The floor of a box-shaped vacuum chamber, for 60 plasma cleaners a year, must hold against the outside air at 10 Pa inside, in argon or oxygen plasma, and weigh no more than 12 kg. It rests on two frame bearers, and its inner face is 20 mm above them, level with the mouth of the front flange. Side walls 20 mm thick stand on it, 450 mm apart, with their feet 3 mm below that inner face. Its front end enters a recess in the flange, and the back plate closes the box 356 mm behind the recess's floor; a spigot on the back plate reaches 3 mm in over the inner face. M8 bolts rise 13.4 mm above the bearers, 190 mm to each side of the middle, 95 and 315 mm behind the recess's floor. No joint may leak or trap air.

Air presses this plate upward with 0.1 MPa over 450 x 350 mm, nearly 16 kN. At 20 mm thick, and taken as freely supported, it is stressed to about 13 MPa and bends by 0.2 mm, which welded 6061 aluminium bears easily. The plate weighs 9.3 kg; steel of equal stiffness would come to about 19 kg. Bare aluminium also stands up to oxygen plasma.

It is milled from plate, 490 x 356 mm. Along each side runs a step 20 mm wide and 3 mm deep for a wall's foot. The step's shoulder stops the wall from being pushed inward, and the wall's foot in turn holds the floor down, so the welds there have mainly to seal.

All seams are welded from inside, so that no crack is left open to the vacuum. The inner front edge has a 2.5 mm bevel for the seam to the flange.

The four M8 threads are blind. Their holes end 17.4 mm deep, leaving 2.6 mm of solid metal, so no bolt opens a leak. Their bottoms must be milled flat, as drawn: the point of a common 6.8 mm drill would run 2 mm deeper and leave only 0.6 mm.

The part in build123d (millimetres):

```python
"""Chamber bottom.

The part's origin is the middle of its outer face, which lies on the bearers; its front end, on the floor of the flange's recess, is at y = -178.
The places listed below are the machine's, where that floor is at y = 5.
"""

from build123d import *

DOWN = (0, 0, -1)
RIGHT = (1, 0, 0)
STANDING = (Align.CENTER, Align.CENTER, Align.MIN)
CUT = Mode.SUBTRACT
HERE = Location()


def facing(point, way, across=None):
    """A place at point whose z looks along way; seen from there, its x runs to the right unless across is given."""
    return Plane(point, x_dir=across or (RIGHT if way[2] else (-way[1], way[0], 0)), z_dir=way).location


def seats(points, way):
    """Places of like screws or fittings: z = 0 under the head, +z out of the work."""
    return [facing(point, way) for point in points]


def on(bases, places):
    """The pattern of places, repeated on each base."""
    return [base * place for base in bases for place in places]


PITCH = {3: 0.5, 4: 0.7, 5: 0.8, 6: 1, 8: 1.25, 20: 1.5}  # M20 is the conduit thread of EN 60423
CORE = {3: 2.5, 4: 3.3, 5: 4.2, 6: 5, 8: 6.8, 20: 18.5}
AXIS_Z = 972  # centre of chamber, door and viewport
ROOM_W, ROOM_H, ROOM_D = 450, 380, 380
WALL = 20
REBATE = 3
WELD_BEVEL = 2.5
FLANGE_T = 30
SEAL_Y = -22  # the flange's face
BACK_Y = SEAL_Y + ROOM_D
BOX_W, BOX_H, BOX_L = ROOM_W + 2 * WALL, ROOM_H + 2 * WALL, ROOM_D - FLANGE_T + 2 * REBATE
BOX_Y = BACK_Y + REBATE - BOX_L / 2
BOX_LOW = AXIS_Z - BOX_H / 2
BOTTOM_AT = Pos(0, BOX_Y, BOX_LOW)
TUBE = 40
BEARER_YS = (100, 320)
BOLT_WASHER_T = 1.6
CHAMBER_BOLTS = seats([(x, y, BOX_LOW - TUBE - BOLT_WASHER_T) for x in (-190, 190) for y in BEARER_YS], DOWN)  # on washers


def boss(d, z0, z1, places=(HERE,), mode=Mode.ADD):
    with Locations(*on(places, [Pos(0, 0, z0)])):
        Cylinder(d / 2, z1 - z0, align=STANDING, mode=mode)


def drill(d, places, deep, at=HERE, start=0):
    """Holes under the places, from start to deep below them, in a piece that stands at at."""
    boss(d, -deep, -start, on([at.inverse()], places), CUT)


def tap(d, places, deep, at=HERE, run_on=3):
    """Blind threads; the core hole runs on by so many pitches."""
    drill(d, places, deep, at)
    drill(CORE[d], places, deep + run_on * PITCH[d], at)


def chamber_deck(place):
    """Bottom or ceiling with its outer face on z = 0: a step for each side wall, and a bevel for the seam to the flange."""
    with BuildPart(mode=Mode.PRIVATE) as deck:
        Box(BOX_W, BOX_L, WALL - REBATE, align=STANDING)
        Box(ROOM_W, BOX_L, WALL, align=STANDING)
        chamfer(deck.edges().group_by(Axis.Z)[-1].sort_by(Axis.Y)[0], WELD_BEVEL)
    return place * deck.part


with BuildPart() as plate:
    add(chamber_deck(HERE))
    tap(8, CHAMBER_BOLTS, 57, BOTTOM_AT, run_on=1.6)

result = plate.part
```
